In a two-pole control plug, each cage is lifted by a screw and squeezes a wire of 0.5 to 2.5 mm² up against a fixed contact tongue. From the tongue's upper face (z up, y along the wire), the tongue is 0.5 mm thick and 2.5 mm wide, and flat from y −2.1 to 2.0. The screw is M2.5 × 0.45, comes from above and is tightened to 0.5 N·m. The plastic cell is 4.0 mm wide at its narrowest and ends at z 5.4. The wire's entry is 2.7 mm wide, from z −0.5 to −3.5. With the cage raised, a wire mustn't slip in underneath it. Production takes 200,000 a year.

Strength in a tiny section decides this part. At 0.5 N·m the screw pulls with about 0.5 / (0.2 × 0.0025) = 1,000 N. The cell allows a cage 3.8 mm wide, and a 2.7 mm window leaves side walls of 0.55 mm. Over 4 mm of depth they carry 1,000 / (2 × 0.55 × 4) = 227 MPa in plain pull, with bending on top. Mild steel would have no margin, so it is 42CrMo4, hardened.

Metal injection moulding gives the closed ring in one shot, drawn along the window; only the screw's hole is drilled and tapped afterwards.

The roof is 2.5 mm thick, for five turns of thread. The window is 3.2 mm high, so with the tongue in it the cage travels 2.7 mm. The floor is 2.9 mm thick: with the cage fully raised it covers z −0.5 to −3.4 and so shuts the entry. The cell's flat walls keep the cage from turning.

CAD program (FreeCAD, mm):

```python
"""Plug cage. z = 0 is the underside of its tapped roof."""

import FreeCAD as App
import Part
from FreeCAD import Vector

M25 = 2.5
CAGE, CAGE_R, CAGE_ROOF, CAGE_FLOOR, CAGE_WINDOW = (3.8, 4), 0.4, 2.5, 2.9, (2.7, 3.2)  # its floor shuts the entry behind it


def band(width, low, high):
    """A block on the upright centre line, as deep as the cage, from low to high."""
    return Part.makeBox(width, CAGE[1], high - low, Vector(-width / 2, -CAGE[1] / 2, low))


tapped = True

cage = band(CAGE[0], -CAGE_WINDOW[1] - CAGE_FLOOR, CAGE_ROOF)
cage = cage.makeFillet(CAGE_R, [e for e in cage.Edges if e.BoundBox.YLength > CAGE[1] / 2])
cage = cage.cut(band(CAGE_WINDOW[0], -CAGE_WINDOW[1], 0))
if tapped:
    cage = cage.cut(Part.makeCylinder(M25 / 2, CAGE_ROOF))

result = cage
Part.show(result)
```
